The base of a glass lifting cart is built from square steel tube, 60 mm outside with 4 mm walls, and at four places it needs an M12 thread square to the wall. Two of them take a hand-turned wing screw that runs on through a 13.5 mm hole in the wall to pin a sliding arm; the other two take the 13 mm long threaded stem of a small swivel castor, on wall that is not drilled, and carry up to 75 kg each. The cart works outdoors, and 600 of these are needed a year.

The tube wall cannot hold the thread itself: 4 mm is only 2.3 turns of M12. A boss welded on the outside gives the length, and one pattern can serve both uses.

The castor sets the height. Its stem is 13 mm long and the wall beneath is closed, so the boss is 14 mm high and the stem stops 1 mm short of the tube. That is more than one thread diameter of engagement, ample for 75 kg.

The boss is 32 mm across, which leaves 10 mm of metal round the thread and a broad foot for the weld. The outer end tapers to 26 mm over the last 3 mm. It is turned from S235 bar, which welds readily to the tube and is painted with it.

The model, in OpenSCAD:

```openscad
// Screw boss.

$fn = 96;

SCREW_BOSS_D = 32;
SCREW_BOSS_H = 14;

// Revolves an outline of [diameter, z] about z.
module turned(steps) {
    rotate_extrude()
        polygon([for (s = steps) [s[0] / 2, s[1]]]);
}

turned([
    [12, 0],
    [SCREW_BOSS_D, 0],
    [SCREW_BOSS_D, SCREW_BOSS_H - 3],
    [SCREW_BOSS_D - 6, SCREW_BOSS_H],
    [12, SCREW_BOSS_H]
]);
```
